Four electronic units ride under a drone's dome on soft rubber dampers, and they need a common base. Zero is the dome's centre.

- Stands on four dampers, each 1 N/mm stiff, made for 8 mm holes at (±64, ±37) mm. Their lips are 12 mm across.
- Carries a flight controller of 44 x 82 mm, a computer of 42 x 82 mm, and a receiver and a radio of 26 x 44 mm each, 230 g in all, fixed with adhesive tape. Their sockets are in the short ends.
- Stays inside a radius of 105 mm.
- The rotors shake the hub at 73 Hz in hover; the tray on its dampers should resonate below a third of that.
- Dry and drained; 20 a year.

Side by side the four units take 138 mm plus gaps for air. A plate of 170 x 96 mm holds them in one row with at least 5 mm of edge all round. The two short units go at the ends: they stop 22 mm from the centreline, so the damper lips, which begin at 31 mm, stay free.

The plate is 1.5 mm 6061-T6, laser cut, tumbled and anodised. It weighs about 63 g, which brings the sprung mass to 0.3 kg. On 4 N/mm that resonates at 18 Hz, a quarter of the rotors' 73.

The corners are cut by 16 mm and rounded by 6, which keeps the tray within 91 mm of the centre and about 7 mm of metal round each damper hole. Tape holds the units, so the four 8 mm holes are the only ones.

The part in build123d (millimetres):

```python
"""Avionics tray."""

from build123d import *

PLATE_T = 1.5
DAMPER_HOLE = 8
DAMPER_AT = [(x, y) for x in (-64, 64) for y in (-37, 37)]
AVIONICS_TRAY = (170, 96)


def octagon(w, h, cut):
    x, y = w / 2, h / 2
    return [(cut - x, -y), (x - cut, -y), (x, cut - y), (x, y - cut), (x - cut, y), (cut - x, y), (-x, y - cut), (-x, cut - y)]


with BuildPart() as tray:
    with BuildSketch() as plan:
        Polygon(*octagon(*AVIONICS_TRAY, 16), align=None)
        fillet(plan.vertices(), 6)
        with Locations(*DAMPER_AT):
            Circle(DAMPER_HOLE / 2, mode=Mode.SUBTRACT)
    extrude(amount=PLATE_T)

result = tray.part
```
